- A stop rope runs across the front of a machine, from guard rail to guard rail, and turns back along the left one. This part holds the rope at each rail's front upright; on one side it also carries the rope's switch.
- Datum: the upright's rear surface, at rope height.
- Upright: steel tube, 40 diameter, 3 wall. It is straight from 45 below the datum to 40 above; beyond that it bends.
- Switch: foot 36 x 66 x 6, two M5 x 12 screws 50 apart, one above the other.
- The rope passes through a nylon grommet for a 9 mm hole, with a 17 mm lip, square to the part and clear of the switch.
- Someone who grabs the rope may load this part with 300 N along the rope.
- The same piece serves both sides. 60 a year.

One flat plate can do both jobs: laser-cut S235, welded by its edge to the upright. It is 80 high, which keeps the weld on the tube's straight part.

Going back from the tube, the switch's screws sit at 28, so its foot covers 10 to 46 and clears the weld. The rope's hole is at 62. The grommet's lip starts at 53.5, which leaves 7.5 to the switch, and the plate ends at 75, 4.5 beyond the lip.

A 300 N pull at the hole bends the plate at the weld: 300 x 62 / (80 x 5² / 6) = 56 MPa. So 5 mm is enough in S235. It also takes M5 threads: the screws pass 6 of switch foot and fill the plate, so no nuts are needed.

CAD program (CadQuery, mm):

```python
"""Rope tab."""

import cadquery as cq


def grid(xs, ys):
    return [(x, y) for x in xs for y in ys]


def row(count, pitch):
    return [(k - (count - 1) / 2) * pitch for k in range(count)]


ROPE_TAB = (75, 80, 5)
ROPE_EYE = (62, 0)
ROPE_EYE_D = 9
ROPE_SCREWS = grid((28,), row(2, 50))

t = ROPE_TAB[2]
holes = [(5, ROPE_SCREWS), (ROPE_EYE_D, [ROPE_EYE])]

piece = cq.Workplane("XY").box(*ROPE_TAB, centered=(False, True, False))
for d, centres in holes:
    piece = piece.cut(cq.Workplane("XY").pushPoints(centres).circle(d / 2).extrude(t))

result = piece
```
